The screw of an inclined conveyor hangs from the part that closes the tube's upper end. It is also the grip by which the screw is drawn out.

From the tube flange's outer face, upwards:
- Flange: 160 mm across, bore 108.3 mm, four M8 bolts on a 138 mm circle. A gasket leaves a 1.6 mm gap.
- Shaft: 35 mm in diameter up to 5.6 mm, for a lip seal 35 x 52 x 7.
- Ball bearing 25 x 52 x 15, its lower face at 9.6 mm. The shaft ends 19 mm above that face.
- Pull of the screw, towards the tube: 1.6 kN running, 3.7 kN at a stall.
- Grain below, wash water at 70 °C from both sides.
- 120 a year.

Seal, bearing and spigot must share one axis, so I turn the cover from 304 stainless and drill four 9 mm holes. A 10 mm disc, 160 mm across, carries a boss of 72 mm that rises to 38 mm. A 107.7 mm spigot centres it in the tube.

The pull is towards the tube, so the bearing rests on a solid shoulder there, 52 down to 44 mm. At a stall it bears 3.7 kN on 603 mm², about 6 MPa. The web that forms it is 4.1 mm thick, and its other side backs the lip seal, which is pressed in from below.

Above the bearing a groove of 55 x 2.15 mm takes a standard circlip, which holds the bearing when the screw is pushed back in by the cover. The 52 mm bore runs on to the top, where a bought 52 x 7 cap closes it. The boss keeps 8.5 mm of wall at the groove.

CAD program (CadQuery, mm):

```python
"""End cover. Its joint face is z = 0."""

import cadquery as cq

M8_HOLE = 9
SHIM_T = 1.6
GASKET_GAP = SHIM_T
TUBE_D = 114.3
TUBE_WALL = 3
BORE = TUBE_D - 2 * TUBE_WALL
SPIGOT_D, SPIGOT_H = BORE - 0.6, GASKET_GAP + 2
HEAD_D, HEAD_HOLES = 160, (138 / 2, 45, 360, 4)
SEAT_D = 52
SEAL_DEPTH = 7.5
LEAD_IN = 0.5
SHAFT_HOLE = 44
BEARING_W = 15
BEARING_Z = 8
CLIP_D = 55
CLIP_GROOVE = 2.15
COVER_T, COVER_BOSS_D, COVER_H, COVER_EDGE = 10, 72, 38, 3

clip_groove = (
    cq.Workplane("XY", origin=(0, 0, BEARING_Z + BEARING_W))
    .circle(CLIP_D / 2)
    .extrude(CLIP_GROOVE)
)

cover = (
    cq.Workplane("XY")
    .circle(HEAD_D / 2)
    .extrude(COVER_T)
    .union(cq.Workplane("XY").circle(SPIGOT_D / 2).extrude(-SPIGOT_H))
    .union(cq.Workplane("XY").circle(COVER_BOSS_D / 2).extrude(COVER_H))
    .faces(">Z")
    .edges()
    .chamfer(COVER_EDGE)
    .faces("<Z")
    .workplane(origin=(0, 0, 0))
    .cboreHole(SHAFT_HOLE, SEAT_D, SEAL_DEPTH)
    .faces("<Z")
    .edges()
    .chamfer(LEAD_IN)
    .faces(">Z")
    .workplane(origin=(0, 0, 0))
    .cskHole(SEAT_D, SEAT_D + 2 * LEAD_IN, 90, depth=COVER_H - BEARING_Z)
    .cut(clip_groove)
    .faces(">Z")
    .workplane(origin=(0, 0, 0))
    .polarArray(*HEAD_HOLES)
    .hole(M8_HOLE)
)

result = cover
```
